A flat stepper motor hangs from its extruder by this cap, which also carries the front bearing. Datum: the mounting face on the motor's axis, forward positive, x through the mounting screws.

- Extruder: M3 screws from the front at x ±21.92; spigot 16 +0/-0.1 mm, 1.5 high.
- Stator stack: 35.24 mm diameter, end face at -3.7, to be centred and gripped lightly. Its rounded coil ends reach -1.66.
- Ball bearing: 11 mm outside, from -3.5 to +0.5, concentric with the stack within 0.01. A 5 mm shaft passes out.
- Two M2 tie screws at x ±13.5: heads 3.5 x 1.3 mm, seated at -0.9; sleeves 2.3 mm; 200 N each.
- Two notches in the stack's insulator, on ±y, 3.4 wide, open from radius 15.7 outward, set the angle before the stack grips. The insulator's rim stands up to -1.7, with a gap 5.8 wide at each tie screw, down to -2.9.
- Bearing load 59 N radial; reaction torque 0.1 N m.
- Up to 110 °C.
- 100,000 a year.

Ears, spigot, hub and screw seats in one piece suit a die casting in A380. Stock is left where the lathe finishes the mounting face, spigot, register and bearing pocket. Register and pocket are cut together, which keeps them concentric.

The register is 35.2 mm across and 1.5 deep. At the tightest fit its rim is stretched by 0.04 / 35.2, about 81 MPa. The pocket leaves 1 mm of metal ahead of the bearing, inside the spigot, so the spigot's height also houses part of the bearing.

The ears are 2 mm thick, four turns of M3. The front wall is only 1.2, so each tie screw's head gets a pad 1.5 mm thick. The pad widens at 45° toward the wall, where the coil ends curve away.

Two 3 mm lugs enter the notches with 0.2 a side. They reach the insulator before the register reaches the stack. The heads stand 0.4 mm proud, so the extruder needs two recesses.

CAD program (build123d, mm):

```python
"""Front cap."""

import math
from build123d import *

BODY_D = 36.5
CAP_H = 5.2
REGISTER_D = 35.2  # centres each cap on the stack
REAR_REGISTER, FRONT_REGISTER = 1, 1.5  # their depths
OPENING_D = 7
TIE_PITCH = 27
STOCK = 0.3  # turned off the faces and seats
DRAFT_OUT = 1.5
DRAFT_IN = 3
CAST_R = 0.8
MOUTH_D = 34
HUB_D = 14
LEAD_IN = 0.3
KEY_W = 3  # the lug that clocks a cap in a notch of the insulator
KEY_R = 15.9
KEY_HEADROOM = 0.3
EAR_PITCH = 43.84
EAR_SPAN = 50.8
EAR_T = 2
EAR_FLANK = 25
EAR_BLEND = 1.5
EAR_ROOT_R = 0.5
EAR_THREAD = 3
PILOT_D = 15.95  # 16 +0/-0.1
PILOT_H = 1.5
PILOT_EDGE = 0.15
OPENING_EDGE_R = 0.2
RELIEF_W = 1
RELIEF_DEPTH = 0.15
FRONT_WALL = 1.2
FRONT_FLOOR = 1  # ahead of the bearing
RECESS_D = 4.7
RECESS_DEPTH = 0.9  # the screws' crowns stand 0.4 proud, so the extruder's plate has to clear them
RECESS_DRAFT = 12
PAD_D = 4.1  # under the screw's head
PAD_T = 1.5
PAD_SLOPE = 45
TIE_HOLE_D = 2.5  # passes the screw with its sleeve
SHEET = 0.5
STATOR_SHEETS = 23  # eighteen lie open between the caps; the stack is held to half a sheet
BEARING_D = 11
BEARING_W = 4
STACK_H = STATOR_SHEETS * SHEET
STACK_Z = CAP_H - REAR_REGISTER
FACE_Z = STACK_Z + STACK_H + CAP_H - FRONT_REGISTER
FRONT_BEARING_Z = FACE_Z + PILOT_H - FRONT_FLOOR - BEARING_W
TIE_SPOTS = [(-TIE_PITCH / 2, 0), (TIE_PITCH / 2, 0)]
EAR_SPOTS = [(-EAR_PITCH / 2, 0), (EAR_PITCH / 2, 0)]
UP = (Align.CENTER, Align.CENTER, Align.MIN)


def tan(degrees):
    return math.tan(math.radians(degrees))


def turned(x, y, degrees):
    """The point (x, y), turned about the origin."""
    a = math.radians(degrees)
    return x * math.cos(a) - y * math.sin(a), x * math.sin(a) + y * math.cos(a)


def half_section(*corners):
    """A section to revolve, from corners (r, z) or (r, z, fillet radius)."""
    with BuildSketch(Plane.XZ) as section:
        with BuildLine():
            Polyline(*[c[:2] for c in corners], close=True)
        make_face()
        for r, z, radius in (c for c in corners if len(c) == 3):
            fillet(section.vertices().sort_by_distance((r, z, 0))[0], radius)
    return section.sketch


def register_cut(rim, seat):
    """What the lathe takes out of a cap's mouth, between the heights rim and seat."""
    r, way = REGISTER_D / 2, math.copysign(1, rim - seat)
    return half_section((HUB_D / 2 + 1, seat), (r, seat), (r, rim - way * LEAD_IN), (r + LEAD_IN / 2, rim), (HUB_D / 2 + 1, rim))


def pocket_cut(floor, mouth):
    """A bearing pocket with its lead-in."""
    r, way = BEARING_D / 2, math.copysign(1, mouth - floor)
    return half_section((0, floor), (r, floor), (r, mouth - way * LEAD_IN), (r + LEAD_IN, mouth), (0, mouth))


def flange_outline():
    """The body's circle with two ears, where the die parts."""
    r, ear_r = BODY_D / 2, (EAR_SPAN - EAR_PITCH) / 2
    x, y = turned(ear_r, 0, 90 - EAR_FLANK)
    x += EAR_PITCH / 2
    with BuildSketch() as flange:
        Polygon((x, y), (0, y + x * tan(EAR_FLANK)), (-x, y), (-x, -y), (0, -y - x * tan(EAR_FLANK)), (x, -y), align=None)
        with Locations(*EAR_SPOTS):
            Circle(ear_r)
        Circle(r)
        fillet([v for v in flange.vertices() if abs(math.hypot(v.X, v.Y) - r) < 0.01 and abs(v.Y) > 1], EAR_BLEND)
    return flange.sketch


def screw_pad():
    """Carries the head of the screw on +x, and is tied to the wall."""
    with BuildPart() as pad:
        with BuildSketch(Plane.XY.offset(-RECESS_DEPTH - PAD_T)):
            with Locations((TIE_PITCH / 2 + PAD_D / 2, 0)):
                SlotCenterToCenter(PAD_D, PAD_D)
        extrude(amount=RECESS_DEPTH + PAD_T - FRONT_WALL, taper=-PAD_SLOPE)
        Cylinder(MOUTH_D / 2, 2 * CAP_H, mode=Mode.INTERSECT)
    return pad.part


def key_lug(floor, seat):
    """Stands on a cap's floor against the wall on -y, and enters the insulator before the register grips the stack."""
    way = math.copysign(1, seat - floor)
    tip = seat - way * KEY_HEADROOM
    with BuildPart() as lug:
        with BuildSketch(Plane.XY.offset(tip)):
            with Locations((0, -KEY_R)):
                Rectangle(KEY_W, KEY_W, align=(Align.CENTER, Align.MAX))
        extrude(amount=floor - tip, taper=-DRAFT_IN)
        chamfer(lug.edges().filter_by(Axis.Y).filter_by(lambda edge: abs(edge.center().Z - tip) < 0.01), LEAD_IN)
        Cylinder(MOUTH_D / 2, 2 * CAP_H, mode=Mode.INTERSECT)
    return lug.part


def front_cap_casting():
    """Origin in the finished flange face; the die parts in the stock above it."""
    r, rim = BODY_D / 2, -CAP_H - STOCK
    hub_end, floor = FRONT_BEARING_Z - FACE_Z - STOCK, PILOT_H - FRONT_FLOOR - STOCK
    with BuildPart() as cap:
        # Flange with its ears, and the skirt below them
        extrude(flange_outline(), amount=rim, taper=DRAFT_OUT)
        revolve(half_section(
            (r + rim * tan(DRAFT_OUT), rim), (EAR_SPAN, rim), (EAR_SPAN, -EAR_T),
            (r - EAR_T * tan(DRAFT_OUT), -EAR_T, EAR_ROOT_R)), Axis.Z, mode=Mode.SUBTRACT)
        extrude(flange_outline(), amount=STOCK)
        # Pilot
        foot = PILOT_D / 2 + STOCK
        revolve(half_section((0, STOCK), (foot + PILOT_H * tan(DRAFT_OUT), STOCK), (foot, PILOT_H), (0, PILOT_H)), Axis.Z)
        # Room for the coil ends, round the bearing hub
        lean = tan(DRAFT_IN)
        revolve(half_section(
            (MOUTH_D / 2, rim), (MOUTH_D / 2 + (rim + FRONT_WALL) * lean, -FRONT_WALL, CAST_R),
            (HUB_D / 2 - (hub_end + FRONT_WALL) * lean, -FRONT_WALL, CAST_R), (HUB_D / 2, hub_end),
            (BEARING_D / 2 - STOCK, hub_end), (BEARING_D / 2 - STOCK - (floor - hub_end) * lean, floor, STOCK),
            (0, floor), (0, rim)), Axis.Z, mode=Mode.SUBTRACT)
        with Locations((0, 0, floor)):
            Cone(OPENING_D / 2 - (PILOT_H - floor) * lean, OPENING_D / 2, PILOT_H - floor, align=UP, mode=Mode.SUBTRACT)
        fillet(cap.edges().group_by(Axis.Z)[-1].sort_by(SortBy.RADIUS)[0], OPENING_EDGE_R)
        with PolarLocations(0, len(TIE_SPOTS)):
            add(screw_pad())
            add(key_lug(-FRONT_WALL, FRONT_REGISTER - CAP_H))
        # Screw recesses
        with Locations(*[(x, y, -RECESS_DEPTH) for x, y in TIE_SPOTS]):
            Cone(RECESS_D / 2 - RECESS_DEPTH * tan(RECESS_DRAFT), RECESS_D / 2 + STOCK * tan(RECESS_DRAFT), RECESS_DEPTH + STOCK, align=UP, mode=Mode.SUBTRACT)
    return cap.part


r, out, hub_end = PILOT_D / 2, EAR_SPAN, FRONT_BEARING_Z - FACE_Z
with BuildPart() as cap:
    add(front_cap_casting())
    # Flange face and pilot, with a relief at its foot
    revolve(half_section(
        (r - PILOT_EDGE, PILOT_H), (r, PILOT_H - PILOT_EDGE), (r, -RELIEF_DEPTH), (r + RELIEF_W, -RELIEF_DEPTH),
        (r + RELIEF_W, 0), (out, 0), (out, PILOT_H)), Axis.Z, mode=Mode.SUBTRACT)
    # Rim, register, hub face and bearing pocket
    with Locations((0, 0, -CAP_H - STOCK)):
        Cylinder(BODY_D / 2, STOCK, align=UP, mode=Mode.SUBTRACT)
    revolve(register_cut(-CAP_H, FRONT_REGISTER - CAP_H), Axis.Z, mode=Mode.SUBTRACT)
    with Locations((0, 0, hub_end - STOCK)):
        Cylinder(HUB_D / 2 + 1, STOCK, align=UP, mode=Mode.SUBTRACT)
    revolve(pocket_cut(PILOT_H - FRONT_FLOOR, hub_end), Axis.Z, mode=Mode.SUBTRACT)
    # Mounting threads and holes for the tie screws
    with Locations(*EAR_SPOTS):
        Hole(EAR_THREAD / 2)
    with Locations(*TIE_SPOTS):
        Hole(TIE_HOLE_D / 2)

result = cap.part
```
